The piece links the left lens of rimless eyeglasses to the folding temple. Datum: the hinge axis, at mid-height of the temple; x outward, y back, z up.

- Lens: 2.4 mm thick. Its front lies at x = -7.7, y = -9.1, turned 12.7° so that it runs back toward the temple. Two holes there, 3 mm apart and level, hold plastic bushings with a 0.8 mm bore and a head 1.4 mm thick behind.
- Temple lobe: 0.77 mm thick, centred on z = 0, 2.8 mm across, with a 1.5 mm hole. It swings inward by 86°.
- Temple strip: when open, its front end lies at y = 0, from x = 2.5 to 3.3, and is 3.2 mm high. Opening must stop there.
- Hinge screw: M1.4 x 0.3, 3 mm long, from above. The temple must stay at any angle.
- A 1 N push at the ear, 100 mm behind the axis, sideways or upward, leaves no set.
- No fastener shows in front; gold colour; sweat.
- 50,000 a year.

Two barbed pins press into the lens bushings, so the front stays clean. The ear is 109 mm behind them. An upward 1 N puts 54.5 N·mm on each 0.9 mm shank, or 760 MPa. That calls for stainless 420 at 34 HRC, with a yield of about 900 MPa. Metal injection moulding makes bar, pins and hinge together.

The bar is 1.7 mm thick. It lies along the lens, turns back round the corner, and flares from 2.2 to 3.2 mm high to meet the temple. Its rear end at y = 0 is the open stop.

A 10 mm saw cuts the 0.8 mm hinge slot in one pass and just clears the pins. The upper lobe is only 0.6 mm thick and has a 1.5 mm clearance hole, so the screw can spring it down through the 0.03 mm of play and set the friction. The lower lobe, 1.6 mm thick, takes about five threads. The lobes need a load test.

CAD program (OpenSCAD, mm):

```openscad
// Left end piece.

$fn = 96;
eps = 0.01;

WIDTH = 136;
LENS_R = 200;
HOLE_PITCH = 3;
// plain shank on a flared root, where it is bent most
PIN_D = 0.9;
PIN_SHANK = 0.8;
PIN_ROOT = 0.1;
PIN_TIP_D = 0.6;
// the necks take the plastic that the barbs push aside
BARB_D = 1;
NECK_D = 0.7;
// the last two swell the bushing's head behind the lens
BARB_START = 1.6;
BARB_PITCH = 0.5;
BARBS = 4;
BRIDGE_Z = 2.4;
BRIDGE_SEAT_X = 13;
BAR_END_R = 0.7;
END_EDGE_R = 0.45;
END_CORNER_R = 2.5;
END_INNER_R = 2;
// middle of the pins; from there to the bar's inner end
END_SEAT_X = 57;
END_OVERHANG = 3.4;
// it flares to the temple's height
END_H = 2.2;
END_T = 1.7;
FLARE_L = 5;
// axis from the middle of the nose, and behind the lens's front at the bridge
HINGE_X = 64.7;
HINGE_Y = 14;
BARREL_D = 2.8;
UPPER_LOBE = 0.6;
MIDDLE_LOBE = 0.8;
LOWER_LOBE = 1.6;
// the saw that cuts the slot clears the pins
FORK_L = 3;
SAW_D = 10;
RAIL = 1;
WINDOW_W = 1.2;
SCREW_D = 1.4;
SCREW_CLEAR = 1.5;
WRAP = asin((END_SEAT_X - BRIDGE_SEAT_X) / LENS_R);
FORK_TOP = MIDDLE_LOBE / 2 + UPPER_LOBE;
FORK_BOTTOM = -MIDDLE_LOBE / 2 - LOWER_LOBE;
SLOT_FLOOR = WIDTH / 2 - END_T - HINGE_X;
SAW_END = [SLOT_FLOOR - SAW_D / 2, -BARREL_D / 2];
TEMPLE_H = 2 * RAIL + WINDOW_W;
FLARE_RISE = (TEMPLE_H - END_H) / 2;
FLARE_R = (FLARE_L^2 + FLARE_RISE^2) / (2 * FLARE_RISE);

function lens_front(x, z) =
    [x, LENS_R - sqrt(LENS_R^2 - (x - BRIDGE_SEAT_X)^2 - (z - BRIDGE_Z)^2), z];

END_PINS = lens_front(END_SEAT_X, 0) - [HINGE_X, HINGE_Y, 0];

// a point given along and across the bar, from the middle of the pins
function on_bar(x, y) = [
    END_PINS[0] + x * cos(WRAP) - y * sin(WRAP),
    END_PINS[1] + x * sin(WRAP) + y * cos(WRAP)
];

function corner(start, x) = [x, start[1] + (x - start[0]) * tan(WRAP)];

function arc(centre, r, from, to) =
    let (n = ceil($fn * (to - from) / 360))
    [for (i = [0:n]) let (a = from + (to - from) * i / n) centre + r * [cos(a), sin(a)]];

outer = SLOT_FLOOR + END_T;
inner = SLOT_FLOOR;
back = on_bar(-END_OVERHANG, 0);
front = on_bar(-END_OVERHANG, -END_T);

// Two pins along y from the back of a bar; each barb has a ramp toward the tip.
module barbed_pins() {
    necks = [for (k = [0:BARBS - 1]) BARB_START + k * BARB_PITCH];
    tip = necks[BARBS - 1] + BARB_PITCH;
    root_r = PIN_D / 2 + PIN_ROOT;
    for (way = [-1, 1])
        translate([way * HOLE_PITCH / 2, 0, 0])
            rotate([-90, 0, 0])
                rotate_extrude()
                    polygon(concat(
                        [[0, -eps], [root_r, -eps], [root_r, 0],
                         [PIN_D / 2, PIN_ROOT], [PIN_D / 2, PIN_SHANK]],
                        [for (y = necks, d = [NECK_D, BARB_D]) [d / 2, y]],
                        [[PIN_TIP_D / 2, tip], [0, tip]]
                    ));
}

module soft_square(size) {
    offset(r = END_EDGE_R) offset(delta = -END_EDGE_R) square(size);
}

// everything behind the front of the bar and inside the outer wall, with soft edges
module outer_side() {
    outline = concat(
        arc(on_bar(BAR_END_R - END_OVERHANG, BAR_END_R - END_T), BAR_END_R, 180 + WRAP, 270 + WRAP),
        arc(corner(front, outer - END_CORNER_R) + [0, END_CORNER_R / cos(WRAP)],
            END_CORNER_R, 270 + WRAP, 360),
        [[outer, FLARE_L], on_bar(-END_OVERHANG, FLARE_L - back[1])]
    );
    hull()
        for (a = [0:360 / $fn:90])
            linear_extrude(END_H - 2 * END_EDGE_R * (1 - sin(a)), center = true)
                offset(delta = -END_EDGE_R * (1 - cos(a)))
                    polygon(outline);
}

// the soft inner edge, swept along the bar, round the bend and along the stop
module inner_side() {
    reach = -2 * front[0];
    module section() translate([END_INNER_R, -END_H / 2]) soft_square([2 * END_T, END_H]);

    translate(corner(back, inner - END_INNER_R) + [0, END_INNER_R / cos(WRAP)]) {
        rotate(WRAP - 90) {
            rotate_extrude(angle = 90 - WRAP) section();
            rotate([90, 0, 0]) translate([0, 0, -eps]) linear_extrude(reach) section();
        }
        rotate([90, 0, 0]) translate([0, 0, -reach]) linear_extrude(reach + eps) section();
    }
}

// upper half of the flare, curved about an axis along x
module flare() {
    translate([0, -FLARE_L, END_H / 2 + FLARE_R])
        rotate([0, 90, 0])
            rotate_extrude(angle = asin(FLARE_L / FLARE_R) + 1, $fn = 960)
                translate([FLARE_R, inner])
                    soft_square([END_H, END_T], $fn = 96);
}

// Origin on the hinge's axis. The bar lies on the lens, turns back and ends in the temple's stop.
module end_piece_blank() {
    intersection() {
        union() {
            intersection() {
                outer_side();
                inner_side();
            }
            flare();
            mirror([0, 0, 1]) flare();
        }
        translate([2 * front[0], 2 * front[1], -TEMPLE_H])
            cube([-4 * front[0], -2 * front[1], 2 * TEMPLE_H]);
    }
    // fork and barrel
    translate([0, 0, FORK_BOTTOM])
        linear_extrude(FORK_TOP - FORK_BOTTOM) {
            polygon([[0, 0], [0, -BARREL_D / 2], [inner, -FORK_L],
                     [inner + END_T / 2, -FORK_L], [inner + END_T / 2, 0]]);
            circle(d = BARREL_D);
        }
    translate(END_PINS) rotate(WRAP) barbed_pins();
}

// the slot frees the lobes, so that the screw can draw them together
module slot() {
    translate([SAW_END[0], SAW_END[1], -MIDDLE_LOBE / 2])
        linear_extrude(MIDDLE_LOBE) {
            circle(d = SAW_D, $fn = 360);
            translate([-SAW_D / 2, 0]) square([SAW_D, BARREL_D + eps]);
        }
}

// tapped M1.4 in the lower lobe
module tapped() {
    translate([0, 0, FORK_BOTTOM - eps])
        cylinder(d = SCREW_D, h = FORK_TOP - FORK_BOTTOM + 2 * eps);
}

module clearance() {
    cylinder(d = SCREW_CLEAR, h = FORK_TOP + eps);
}

difference() {
    end_piece_blank();
    slot();
    tapped();
    clearance();
}
```
